- The moving half of a basketball rim's hinge: it carries the ring and is held up by a spring.
- Datum: the middle of the hinge axis.
- Hinge: an M5 bolt. The fixed ears' outer faces stand 41.2 mm either side, and they rise 5.5 mm above the axis.
- Ring: 8 mm rod on a radius of 118.5 mm, its centre 165 mm in front, its top 7 mm above the axis. A permanent joint.
- Spring: upright, 27 mm in front, pressing up on a face 7 mm above the axis. An M5 screw runs down through it and holds the flap level.
- A fixed plate stands 8 mm behind the axis. The flap dips 12 degrees and must not touch it.
- Load: 50 N at the ring's front, 287 mm out; up to 565 N from the spring.
- One a year; indoors.

The flap is a lever: the ring pulls down at one end, the spring pushes up near the other. I make it a shallow channel of 3 mm S235, laser cut and bent. The top takes spring and ring, and the two lips take the hinge bolt.

Where the top meets the ring, 47 mm out, the ring's load makes 50 x 240 = 12 N m. With lips 14 mm deep there, that stays under 40 MPa.

The lips' inner faces are 42 mm from the middle, 0.8 mm outside the ears. They are 21 mm deep at the heel, to surround the bolt, and 14 mm at the ring, where they butt on the rod. The top ends in an arc that lies on the rod, so the weld follows it.

The heel stops 5.2 mm behind the axis. At 12 degrees its lower corner still clears the fixed plate by 0.6 mm. The screw's hole is a slot 7.5 mm long, because the flap swings while the screw stays upright. At 12 degrees its rear upper edge comes 24.09 mm in front of the axis, where the screw's rear side stands at 24.5 mm; that leaves 0.4 mm. With 0.5 mm less toward the hinge, the edge would come to 24.58 mm and rub on the screw. The hinge holes are drilled in line after bending.

The part in OpenSCAD (millimetres):

```openscad
// Rim flap. The hinged channel that the ring is welded under, about the hinge axis.

$fn = 96;

CLEAR_5 = 5.5;  // clearance hole for an M5 screw
NOSE_END = 319;
RIM_SHEET = 3;  // gauge
RIM_BEND = 2 * RIM_SHEET;
RING_X = 495;
RING_Z = -225;
RING_R = 118.5;
RING_ROD = 8;
FLAP_Z = RING_Z + RING_ROD / 2;
FLAP_HALF = 45;
FLAP_LIPS = [21, 14];
FLAP_LIP_END = RING_X - sqrt(pow(RING_R + RING_ROD / 2, 2) - pow(FLAP_HALF - RIM_SHEET, 2));  // the lips butt on the ring
HINGE_X = 330;
HINGE_Z = -228;
HINGE_HOLE = 5.2;
RIM_GIVE = 12;
SPRING_X = 357;
HEEL_PLAY = 0.6;

HINGE_OUT = HINGE_X - NOSE_END;
FLAP_TOP = FLAP_Z + RIM_SHEET - HINGE_Z;

heel = HEEL_PLAY - (HINGE_OUT - RIM_SHEET - (FLAP_LIPS[0] - FLAP_TOP) * sin(RIM_GIVE)) / cos(RIM_GIVE);
half = FLAP_HALF - RIM_BEND;
toe = FLAP_LIP_END - HINGE_X;
ring = RING_X - HINGE_X;
eps = 0.1;

// An upright arch with corners of radius r, open to below the lips.
module arch(r, below) {
    bottom = FLAP_TOP - FLAP_LIPS[0] - below;
    hull() {
        for (y = [-half, half])
            translate([y, FLAP_TOP - RIM_BEND]) circle(r);
        translate([-half - r, bottom]) square([2 * (half + r), 1]);
    }
}

// The bent sheet, with lips that taper from heel to toe.
module channel() {
    intersection() {
        translate([heel - 1, 0, 0])
            rotate([90, 0, 90])
                linear_extrude(toe - heel + 2)
                    difference() {
                        arch(RIM_BEND, 1);
                        arch(RIM_BEND - RIM_SHEET, 2);
                    }
        rotate([90, 0, 0])
            linear_extrude(2 * FLAP_HALF + 2, center = true)
                polygon([
                    [heel, FLAP_TOP - FLAP_LIPS[0]],
                    [toe, FLAP_TOP - FLAP_LIPS[1]],
                    [toe, FLAP_TOP + 1],
                    [heel, FLAP_TOP + 1]
                ]);
    }
}

difference() {
    union() {
        channel();
        translate([0, -half, FLAP_TOP - RIM_SHEET])
            cube([ring, 2 * half, RIM_SHEET]);
    }

    translate([ring, 0, FLAP_TOP - RIM_SHEET - eps])
        cylinder(r = RING_R - 1, h = RIM_SHEET + 2 * eps, $fn = 480);

    // longer toward the hinge, to clear the upright screw when the flap dips
    translate([SPRING_X - HINGE_X - 0.75, 0, FLAP_TOP - RIM_SHEET - eps])
        hull()
            for (x = [-1, 1])
                translate([x, 0, 0]) cylinder(d = CLEAR_5, h = RIM_SHEET + 2 * eps);

    rotate([90, 0, 0])
        cylinder(d = HINGE_HOLE, h = 2 * FLAP_HALF + 2 * eps, center = true);
}
```
